This cap sits on an instrument's tower and filters the air that a small pump draws in, 0.6 l/min. Thirty a year.

Datum: a point on the tower's flat top, x forward, y to the far side, z up; the tower's front edge is at x = 21.5.
- Two M2.5 screws come up through the 3 mm top at (9, −8.5) and (−8.5, 9).
- The pump's hose fitting has an M5 thread, 5 long. It screws in from below at (−22.5, −4.5).
- The filter is a bought foam plug for a 12 mm bore, 14 long. Users pull it out with their fingers from the far side.
- A lever swings past on the near side. Behind x = 12, stay beyond y = −16.5; ahead of it, anything on the near side of that line must stay below z = 17.

Expect sun, dust and showers, and nothing heavier than a finger's tug.

The plug lies crosswise in a round boss, 32 mm in diameter and 20 high. Its 12 mm bore starts at y = 7, so the 14 mm plug stands 5 mm out of the boss and can be gripped. Behind it the bore narrows to 9 mm, and this shoulder stops the plug.

From there a 5 mm duct runs level to a blind hole above the hose fitting. Printing in nylon powder makes this inner duct in one piece, with no drilling to plug afterwards. PA12 holds threads poorly, so the seats are sized for metal inserts: one M5 and two M2.5, all fitted from below.

The boss's near side reaches y = −16, just clear of the lever. Ahead of it are a block 12 mm high and a lug 9 mm wide, which stands 13 mm out over the tower's front edge; both stay well under the lever.

CAD program (OpenSCAD, mm):

```openscad
// Tower cap. Round filter boss with its duct, and the block and lug at the tower's front edge.

$fn = 96;
eps = 0.01;

TOWER_LENGTH = 92;
TOWER_TOP = 115;
CAP_BOSS = [70.5, 24.5];
CAP_BOSS_D = 32;
CAP_TOP = 135;
CAP_STEP_TOP = 127;
CAP_SCREWS = [[79.5, 16], [62, 33.5]];
INTAKE = [48, 20];
FILTER_SEAT = 12;
FILTER_Y = 7;
FILTER_Z = 126;
DUCT_D = 5;
INSERT_LENGTH = [[2.5, 4], [3, 4], [4, 5], [5, 6], [6, 8]];

top = CAP_TOP - TOWER_TOP;
step = CAP_STEP_TOP - TOWER_TOP;
level = FILTER_Z - TOWER_TOP;

function local(p) = p - CAP_BOSS;

rear = local([42, 8.5])[0];
near = local([42, 8.5])[1];
front = local([TOWER_LENGTH, 0])[0];
block_rear = local([82.5, -13])[0];
block_near = local([82.5, -13])[1];
lug_y = local([0, 0])[1];

// Quarter circle about (x, y), counterclockwise from the angle start.
function arc(x, y, r, start) =
    [for (a = [0 : 3.75 : 90]) [x + r * cos(start + a), y + r * sin(start + a)]];

// The hole for a heat-set insert, with room for the screw's tip behind it.
module insert_seat(at, d, depth) {
    translate([at[0], at[1], -eps]) {
        cylinder(d = d + 1, h = lookup(d, INSERT_LENGTH) + eps);
        cylinder(d = d + 0.4, h = depth + eps);
    }
}

module duct_body() {
    linear_extrude(top - 1)
        offset(r = 1) offset(delta = -1)
            translate([rear, near + 0.5])
                square([-rear, 5 - near]);
}

module block() {
    linear_extrude(step)
        polygon(concat(
            [[0, near + 0.5], [block_rear, near + 0.5]],
            arc(block_rear + 1, block_near + 1, 1, 180),
            arc(front - 1.5, block_near + 1.5, 1.5, 270),
            arc(front - 3, 5.5 - 3, 3, 0),
            [[0, 5.5]]
        ));
}

module lug() {
    translate([0, lug_y + 4.5, 0])
        rotate([90, 0, 0])
            linear_extrude(9)
                polygon(concat(
                    [[front - 2, 2.5]],
                    arc(front + 13 - 2.5, 2.5 + 2.5, 2.5, 270),
                    arc(front + 13 - 6.5, step - 6.5, 6.5, 0),
                    [[front - 2, step]]
                ));
}

module filter_boss() {
    rotate_extrude()
        polygon(concat(
            [[0, 0], [CAP_BOSS_D / 2, 0]],
            arc(CAP_BOSS_D / 2 - 1, top - 1, 1, 0),
            [[0, top]]
        ));
}

module filter_seat() {
    translate([0, FILTER_Y - 4, level])
        rotate([-90, 0, 0])
            cylinder(d = FILTER_SEAT - 3, h = 4 + eps);
    translate([0, FILTER_Y, level])
        rotate([-90, 0, 0])
            cylinder(d = FILTER_SEAT, h = CAP_BOSS_D / 2);
}

module duct() {
    start = [0, FILTER_Y - 3];
    way = local(INTAKE) - start;
    translate([start[0], start[1], level])
        rotate([0, 90, atan2(way[1], way[0])])
            cylinder(d = DUCT_D, h = norm(way));
}

difference() {
    union() {
        duct_body();
        block();
        lug();
        filter_boss();
    }
    filter_seat();
    duct();
    insert_seat(local(INTAKE), 5, level + 3);
    for (p = CAP_SCREWS)
        insert_seat(local(p), 2.5, 7);
}
```
